In a small four-stage gearbox, this gear takes the drive from one shaft and hands it back to a wheel on the same shaft, slowing it 3:1 on the way in and 2:1 on the way out.

Positions along its axis, from one datum:
- It turns freely on a 2 mm steel axle, between thrust faces at -4.5 and 5.3 mm.
- Driver: 12 teeth, module 0.5, 20 degrees, profile shift +0.3, from -2.8 to 1.6 mm, on a parallel axis 12 mm away.
- Driven wheel, on that same axis: 32 teeth, unshifted, from 3.1 to 4.7 mm.
- A face gear, 9 mm in radius round that axis, reaches up to -1.75 mm.
- Bearing play can open the centres by 0.2 mm.

Worst torque is 0.0195 N m, with the output held; normal speed is 180 rpm. Greased, indoors. 4,000 a year.

The ratios and the 12 mm centres settle the teeth: 36 to meet the 12, and 16 to drive the 32. The 36-tooth wheel is shifted by -0.3 to balance its driver. Its teeth are made longer, 1.1 modules, so they still overlap when the centres open.

I mould both gears as one piece in acetal, which slides well on steel. The wheel is 2 mm wide, from -0.9 to 1.1 mm: inside the driver's length and 0.85 mm clear of the face gear. The pinion continues to 5.1 mm, past the driven wheel. A plain hub reaches down to -4.3 mm. That leaves 0.2 mm of play at each end.

The pinion is the harder loaded: 0.0195 / 0.004 = 4.9 N on 1.6 mm of shared face, or 4.9 / (1.6 x 0.5 x 0.3) = 20 MPa at the root. Acetal yields at about 60.

The 2.1 mm bore has a lead-in at the hub's end. The hub tapers by 0.1 mm on the radius, for release.

CAD program (CadQuery, mm):

```python
"""Second gear."""

from math import acos, cos, pi, radians, sin, tan
import cadquery as cq

LEAD_IN = 0.3  # chamfer at the mouths of bores
PIN_D = 2
PIN_RUN = 0.1
END_PLAY = 0.2
MODULE, PRESSURE, BACKLASH = 0.5, 20, 0.05
FAST_WHEEL = (36, -0.3)
SLOW_PINION = (16, 0)
WHEEL_ADDENDUM = 1.1  # modules; with all play taken up, 0.2 on the centres, the spur stages keep a contact ratio of 1.2 or more
SECOND_Z = (-0.9, 1.1)
OUTPUT_Z = (5.3, 7.6)
GEAR_HUB_D = 4.4
STUB_Z = -4.5


def polar(radius, angle):
    return radius * cos(angle), radius * sin(angle)


def involute(angle):
    return tan(angle) - angle


def half_tooth(gear, radius):
    """Half the angle that a tooth spans at that radius; flanks are radial under the base circle."""
    teeth, shift = gear
    alpha = radians(PRESSURE)
    thick = MODULE * (pi / 2 + 2 * shift * tan(alpha)) - BACKLASH
    return thick / (MODULE * teeth) + involute(alpha) - involute(acos(min(1, MODULE * teeth / 2 * cos(alpha) / radius)))


def spur(gear, z0, z1, tip=None):
    """Involute spur gear between two heights; the first tooth stands on +x."""
    teeth, shift = gear
    pitch_r = MODULE * teeth / 2
    root, tip = pitch_r - MODULE * (1.25 - shift), tip or pitch_r + MODULE * (1 + shift)
    foot = pitch_r * cos(radians(PRESSURE))
    outline = cq.Workplane("XY", origin=(0, 0, z0))
    for k in range(teeth):
        middle = 2 * pi * k / teeth
        left, right = [[polar(r, middle + side * half_tooth(gear, r)) for r in (root, foot, (foot + tip) / 2, tip)] for side in (-1, 1)]
        outline = outline.lineTo(*left[0]) if k else outline.moveTo(*left[0])
        outline = (
            outline.lineTo(*left[1])
            .threePointArc(left[2], left[3])
            .lineTo(*right[3])
            .threePointArc(right[2], right[1])
            .lineTo(*right[0])
        )
    return outline.close().extrude(z1 - z0)


def spur_wheel(gear, z0, z1):
    """The larger gear of a stage, with its long teeth."""
    teeth, shift = gear
    return spur(gear, z0, z1, MODULE * (teeth / 2 + shift + WHEEL_ADDENDUM))


def make_second_gear():
    hub_z = STUB_Z + END_PLAY
    hub = (
        cq.Workplane("XZ")
        .polyline([(0, hub_z), (GEAR_HUB_D / 2 - 0.1, hub_z), (GEAR_HUB_D / 2, SECOND_Z[0]), (0, SECOND_Z[0])])
        .close()
        .revolve(360, (0, 0), (0, 1))
    )
    return (
        spur_wheel(FAST_WHEEL, *SECOND_Z)
        .union(spur(SLOW_PINION, SECOND_Z[1], OUTPUT_Z[0] - END_PLAY))
        .union(hub)
        .cut(cq.Workplane("XY", origin=(0, 0, STUB_Z)).circle((PIN_D + PIN_RUN) / 2).extrude(OUTPUT_Z[0] - STUB_Z))
        .faces("<Z")
        .edges(cq.selectors.RadiusNthSelector(0))
        .chamfer(LEAD_IN)
    )


result = make_second_gear()
```
